20,000 a year are needed, four to a drone. The cap closes the pod under a motor and carries a folding leg. Datum: motor axis, z up from the ground, +y outward; mm.
- Pod: bore 20.8, lower edge z 72. Two bosses at (±6.5, −4.6) take 2 mm screws from below.
- Light board: 20.2 across, 0.8 thick, held up against lugs at z 73.6.
- Lens round the outward side: 22.5 outside, 1 thick, 178° long, lower edge z 71.3.
- Leg: a 2 mm pin across the arm at y 1, z 66.3, free in the leg and knurled to 2.1 over its middle 5 mm to grip in the cap; fork gap 6.4. The leg's ear has a radius of 2.6 about the pin; its shoulder, square to the leg, starts 4.2 outward of the pin and 2.5 toward the foot. Open, the leg splays 18.5° outward and needs a stop; it folds inward by up to 109.5°.
- A plunger in the leg, nose radius 1.3, pushes toward the pin with 39 to 50 N. The leg should stay open to about 4 N at the foot, 69 from the pin, and stay folded.
- Landing: 25 N up, 22 outside the pin.

Cover, hinge and detent fit in one injection moulding of PC-ABS, with a slide for the pin's hole.

A 20.4 mm spigot enters the bore with 0.2 mm a side and lifts the light board to its lugs. A recess round the outward half takes the lens. The screw heads sink into wells, with 1.8 mm of plastic above them.

The hinge lug is 6.2 mm wide, 0.1 mm a side less than the fork. Its underside is the cam: a ramp 35° off square to the open leg, a crest of 1 mm radius, then a rim of 4.4 mm radius about the pin. The ramp presses the leg open. Past the crest the plunger only rubs on the rim, which keeps the leg folded. The 4 N must be tested, since friction has a large share in it.

Landing turns the leg outward with 25 x 22 = 550 N mm. A half cone on the outward side meets the leg's shoulder and takes that. A pocket from above thins the top of the lug. A solid half cone would be about 4.5 mm thick against a floor of 1.4 mm, and would sink or hold voids. So it is hollowed from above, beside that pocket and beyond it, to walls of about 1.5 mm, 2 mm over the leg's shoulder, with two ribs of 1 mm.

The shoulder meets the half cone about 5.3 mm from the pin, with 550 / 5.3 = 104 N. Measured square to that push, the wall leaves the lug 2.1 mm nearer the pin, and is bent there by 104 x 2.1 = 218 N mm. It slopes at about 45°, so it is only 1.5 mm thick, and 14 mm wide without the pocket: 218 / (14 x 1.5² / 6) = 42 MPa. The push along the wall adds 4 MPa. That makes 46 MPa, five sixths of the 55 MPa or so at which PC-ABS yields, without counting the ribs or the lens that stands on the rim.

Round the pin the lug stays 3.4 mm thick, and the cap's rim about 2.7 mm, so the first mouldings must be checked for sink on the cam and the rim.

The model, in build123d:

```python
"""Pod cap."""

import math
from build123d import *

DRAFT, BOSS_DRAFT = 1, 0.7
CLEAR_D = 2.2
WELL_D = 4.2
POD_D = 23.5
POD_BOTTOM = 72
POD_BORE = 20.8
LENS_D = 22.5
LENS_ARC = 178
LENS_SUNK = 0.7
CAP_D, CAP_BOTTOM, CAP_CONE = 24.5, 69.3, (22, 12.6, 64.3)  # cone: upper and lower diameter, lower height
CAP_TOP, CAP_FLOOR, CAP_SEAT = 72.8, 70.7, 71
CONE_LIFT, CONE_RIB = 2.1, (2.3, 1)  # the half cone lifted by this is its own hollow, with walls of about 1.5; its two ribs: x, width
POD_SCREW = (6.5, -4.6)
PIN_Y = 1
PIN_Z = 66.3
PIN_D = 2
SPLAY = 18.5
EAR_R, LEG_SHOULDER, FORK_W, LUG_W = 2.6, (4.2, -2.5), 6.4, 6.2
CAM_R, CAM_RAMP, CAM_CREST = 4.4, 35, 1  # rim, angle of the ramp, radius of the crest


def pairs(*points):
    """Each point, and its mirror image across the centre plane."""
    return [(side * x, *rest) for x, *rest in points for side in (1, -1)]


HINGE = Pos(0, PIN_Y, PIN_Z) * Rot(SPLAY, 0, 0)


def outline(*corners):
    """A flat face in XY through (x, y), or (x, y, radius) for a round corner."""
    face = Face(Wire.make_polygon([c[:2] for c in corners]))
    for x, y, radius in (c for c in corners if len(c) == 3):
        face = face.fillet_2d(radius, [face.vertices().sort_by_distance((x, y, 0))[0]])
    return face if face.normal_at().Z > 0 else -face


def profile(*corners):
    """The same through (radius, height), to be revolved about Z."""
    return Plane.XZ * outline(*corners)


def turned(*corners):
    return Solid.revolve(profile(*corners), 360, Axis.Z)


def post(d, tip, root, draft=BOSS_DRAFT):
    """A boss or core pin: d across at the height of its tip, growing toward its root."""
    return turned((0, tip), (d / 2, tip), (d / 2 + abs(root - tip) * math.tan(math.radians(draft)), root), (0, root))


def rod(d, z0, z1):
    return post(d, z0, z1, 0)


def fin(width, length, tip, root, draft=BOSS_DRAFT):
    """A rib, or the steel of a slot: width along X at the height of its tip, length along Y."""
    foot = width / 2 + abs(root - tip) * math.tan(math.radians(draft))
    return Solid.extrude(Pos(0, -length / 2, 0) * profile((-width / 2, tip), (width / 2, tip), (foot, root), (-foot, root)), (0, length, 0))


def across(corners, half):
    """A prism along X through (y, z), half to each side."""
    return Solid.extrude(Plane.YZ.offset(-half) * outline(*corners), (2 * half, 0, 0))


def sector(arc, *corners):
    """A profile turned through arc degrees, evenly about +Y."""
    return Rot(0, 0, 90 - arc / 2) * Solid.revolve(profile(*corners), arc, Axis.Z)


def leg_top(more=0):
    """The side outline of a leg, with its round ear and the shoulder that stops it."""
    (y, z), far = LEG_SHOULDER, 80
    turn = math.atan2(z, y) + math.acos(EAR_R / math.hypot(y, z))
    radius = EAR_R + more
    flank = (radius * math.cos(turn), radius * math.sin(turn))
    corner = (y + more / math.cos(turn), z)
    edges = [Edge.make_three_point_arc(flank, (0, radius), (-radius, 0)),
             *Wire.make_polygon([(-radius, 0), (-radius, -far), (far / 4, -far), (far / 4, z), corner, flank], close=False).edges()]
    return Solid.extrude(Plane.YZ.offset(-POD_D) * Face(Wire(edges)), (2 * POD_D, 0, 0))


def hinge_lug():
    """The lug round the pin, with the ramp, crest and rim on which the plunger bears."""
    def polar(radius, angle):  # from straight down, outward
        return radius * math.sin(math.radians(angle)), -radius * math.cos(math.radians(angle))

    ramp, top = SPLAY + CAM_RAMP, CAP_FLOOR - PIN_Z
    foot, crest = polar(EAR_R, ramp), polar(CAM_R, ramp - math.degrees(math.acos(EAR_R / CAM_R)))
    with BuildPart() as lug:
        with BuildSketch(Plane.YZ) as side:
            with BuildLine():
                Polyline((-CAM_R, 0), (-CAM_R, top), (EAR_R, top), (EAR_R, 0))
                RadiusArc((EAR_R, 0), foot, EAR_R)
                Line(foot, crest)
                RadiusArc(crest, (-CAM_R, 0), CAM_R)
            make_face()
            fillet(side.vertices().sort_by(Axis.Y)[0], CAM_CREST)
        extrude(amount=LUG_W / 2, both=True)
        chamfer([e for f in lug.faces().filter_by(Plane.YZ) for e in f.edges() if e.center().Z < top - 0.1], 0.3)  # leads the fork on
    return Pos(0, PIN_Y, PIN_Z) * lug.part


rim, spigot, (cone, tip, tip_z), waist = CAP_D / 2, POD_BORE / 2 - 0.2, CAP_CONE, (CAP_BOTTOM + POD_BOTTOM) / 2
inner_side = across([(PIN_Y + 1, CAP_BOTTOM + 1), (-CAP_D, CAP_BOTTOM + 1), (-CAP_D, tip_z - 1), (PIN_Y + 1, tip_z - 1)], CAP_D)
half_cone = turned((0, tip_z), (tip / 2, tip_z), (cone / 2, CAP_BOTTOM), (0, CAP_BOTTOM)).cut(HINGE * leg_top(0.15), inner_side)
ribs = [Pos(*at) * fin(CONE_RIB[1], POD_D, CAP_FLOOR + 0.3, tip_z) for at in pairs((CONE_RIB[0], 0))]
hollow = (Pos(0, 0, CONE_LIFT) * half_cone).cut(*ribs) & post(2 * spigot - 4, tip_z, CAP_TOP, DRAFT)  # stays inside the pocket above it, so it draws upward
with BuildPart() as cap:
    add(half_cone)
    revolve(profile((0, CAP_BOTTOM), (rim - 0.1, CAP_BOTTOM, 0.9), (rim, waist), (rim - 0.1, POD_BOTTOM, 0.3), (spigot, POD_BOTTOM), (spigot, CAP_TOP - 0.3),
                    (spigot - 0.3, CAP_TOP), (0, CAP_TOP)), Axis.Z)
    add(hinge_lug())
    pocket = post(2 * spigot - 3.2, CAP_FLOOR, CAP_TOP + 1, DRAFT).cut(*(Pos(*at) * post(WELL_D + 2, CAP_TOP + 1, CAP_FLOOR - 1) for at in pairs(POD_SCREW)))
    add([pocket, Pos(0, PIN_Y + 1.6) * fin(2.8, 8.6, PIN_Z + 2.2, CAP_TOP, DRAFT),
         sector(LENS_ARC + 1, (spigot, POD_BOTTOM - LENS_SUNK), (LENS_D / 2 + 0.05, POD_BOTTOM - LENS_SUNK), (LENS_D / 2 + 0.05, CAP_TOP), (spigot, CAP_TOP))], mode=Mode.SUBTRACT)
    add(hollow, mode=Mode.SUBTRACT)
    with Locations(*pairs(POD_SCREW)):
        add([post(WELL_D, CAP_SEAT, CAP_BOTTOM - 1), rod(CLEAR_D, CAP_BOTTOM, CAP_TOP)], mode=Mode.SUBTRACT)
    with Locations((0, PIN_Y, PIN_Z)):
        Cylinder(PIN_D / 2, FORK_W + 1, rotation=(0, 90, 0), mode=Mode.SUBTRACT)

result = cap.part
```
